Above and below a tube furnace, the hot quartz tube is exposed between the housing and its end flange. A guard on the furnace door must keep fingers off it, and swing away with the door.

Datum: the tube's axis, the plane where door and furnace part, and the door's end face. Forward is toward the user.

- Tube 25 mm across; flange 62 mm across.
- Cover at least 115 mm from the door's end face; no more than 145 mm is free.
- Four M4 threads in the end face: 60 mm to each side, 16 and 46 mm forward.
- A fixed bracket, 120 mm wide, reaches 36 mm forward of the axis. The guard passes around it.
- The hinge axis lies 142 mm to one side, in the parting plane; the door opens 90°.
- The guard stays behind the door's front, 130 mm forward.
- Air must pass; a 12 mm finger must not.

Two per furnace, 300 a year.

The swing decides the shape. The bracket's far corner is √(202² + 36²) = 205.2 mm from the hinge. With the guard's inner face 68 mm from the tube's axis, the edge of its free leg runs at 210 mm, which clears the corner by 4.8 mm.

The guard is a U of 1 mm 304 sheet, rolled to 69 mm outside radius with straight sides of 56 mm. Its front lies 125 mm forward, inside the limit. It is 130 mm long, 15 mm more than the cover needed. Stainless needs no paint near the hot tube, and polishing finishes it.

Thirty slots of 30 x 5 mm let air through and stop a finger. They are cut flat before rolling. Two feet, 16 mm wide, are folded inward and take the four screws, so nothing sticks out at the sides. The free corners are rounded to 4 mm. One side has a further 4.5 mm hole near its free end.

The U alone would leave its outer end open for 124 - 36 = 88 mm in front of the bracket, enough for a whole hand. A 1 mm plate with twenty more slots of the same size therefore closes that end from 40 mm forward to the front. It is welded in after rolling and before polishing, and lies within the 130 mm. It stands 40 - 36 = 4 mm in front of the bracket, and draws away from it as the door opens. Beside the bracket 68 - 60 = 8 mm stays open, too little for a 12 mm finger. The two front screws are put in through the open back, and a long 2.5 mm key tightens them through the plate's outermost slots.

Behind the parting plane the tube is open to both sides, and the guard does not cover it there. The bracket's designer is asked for a 1 mm sheet with 5 mm slots on each side of the bracket, from the parting plane back to its column, 130 mm behind the axis, and up to 5 mm from the housing. The sheets should be screwed on, because one of them stands in the way of a furnace fan's screws. Until the bracket has them, a hand can still reach the tube from the side.

The model, in CadQuery:

```python
"""Tube guard. A rolled U of slotted sheet with a foot folded in from each flat, and a slotted plate across its outer end."""

from math import cos, radians, sin
import cadquery as cq

THIN = 1.0  # stainless sheet
CLEAR = {3: 3.4, 4: 4.5, 5: 5.5, 6: 6.6}
GUARD_R, GUARD_FLAT, GUARD_H, GUARD_CORNER, GUARD_FOOT, GUARD_FOOT_Y = 69, 56, 130, 4, 16, (8, 52)  # the free leg swings 4.8 clear of the brackets' corners
GUARD_SLOT, GUARD_GROUPS = (30, 5), [53 * (k - 2.5) for k in range(6)]  # along the girth from the crown
GUARD_GROUP = ((-11, (-27, 27)), (0, (0,)), (11, (-27, 27)))  # five slots: aside, and up from the middle
GUARD_HOLE = (8, GUARD_H - 10)
GUARD_SCREWS = [(x, y) for x in (-60, 60) for y in (16, 46)]
PLATE_Y = 40  # the end plate starts 4 in front of the bracket
PLATE_SLOTS = [(10 * k, 58.5) for k in range(-6, 7)] + [(10 * k, 92) for k in range(-3, 4)]  # the outermost let a key through to the front screws


def guard_plane(run):
    """The tangent plane of a guard, so far along its girth from the crown."""
    quarter = radians(90) * GUARD_R
    arc = max(-quarter, min(quarter, run))
    way = cq.Vector(-sin(arc / GUARD_R), cos(arc / GUARD_R), 0)
    origin = way * GUARD_R + cq.Vector(0, GUARD_FLAT - abs(run - arc), 0)
    return cq.Plane(origin, cq.Vector(0, 0, 1).cross(way), way)


r, foot = GUARD_R, GUARD_FOOT_Y
inner = r - THIN

guard = (
    cq.Workplane("XY", origin=(0, 0, 2 * THIN))
    .moveTo(r, 0)
    .lineTo(r, GUARD_FLAT)
    .threePointArc((0, GUARD_FLAT + r), (-r, GUARD_FLAT))
    .lineTo(-r, 0)
    .lineTo(-inner, 0)
    .lineTo(-inner, GUARD_FLAT)
    .threePointArc((0, GUARD_FLAT + inner), (inner, GUARD_FLAT))
    .lineTo(inner, 0)
    .close()
    .extrude(GUARD_H - 2 * THIN)
    .faces("<Y")
    .edges(">Z")
    .fillet(GUARD_CORNER)
)

folded = (
    cq.Workplane("XZ", origin=(0, foot[0], 0))
    .moveTo(r - GUARD_FOOT, 0)
    .lineTo(r - 2 * THIN, 0)
    .tangentArcPoint((r, 2 * THIN), relative=False)
    .lineTo(r, 4)
    .lineTo(inner, 4)
    .lineTo(inner, 2 * THIN)
    .tangentArcPoint((r - 2 * THIN, THIN), relative=False)
    .lineTo(r - GUARD_FOOT, THIN)
    .close()
    .extrude(foot[0] - foot[1])
)
guard = guard.union(folded).union(folded.mirror("YZ"))

# The end plate is welded to the wall, and drawn to the middle of it
seam = r - THIN / 2
plate = (
    cq.Workplane("XY", origin=(0, 0, GUARD_H - THIN))
    .moveTo(seam, PLATE_Y)
    .lineTo(seam, GUARD_FLAT)
    .threePointArc((0, GUARD_FLAT + seam), (-seam, GUARD_FLAT))
    .lineTo(-seam, PLATE_Y)
    .close()
    .extrude(THIN)
)
plate = plate.cut(
    cq.Workplane("XY", origin=(0, 0, GUARD_H))
    .pushPoints(PLATE_SLOTS)
    .slot2D(*GUARD_SLOT, 90)
    .extrude(4, both=True)
)
guard = guard.union(plate)

guard = guard.cut(
    cq.Workplane("XY").pushPoints(GUARD_SCREWS).circle(CLEAR[4] / 2).extrude(4, both=True)
)

for middle in GUARD_GROUPS:
    for aside, rows in GUARD_GROUP:
        guard = guard.cut(
            cq.Workplane(guard_plane(middle + aside))
            .pushPoints([(0, GUARD_H / 2 + z) for z in rows])
            .slot2D(*GUARD_SLOT, 90)
            .extrude(4, both=True)
        )

guard = guard.cut(
    cq.Workplane("YZ", origin=(r, 0, 0))
    .pushPoints([GUARD_HOLE])
    .circle(CLEAR[4] / 2)
    .extrude(4, both=True)
)

result = guard
```
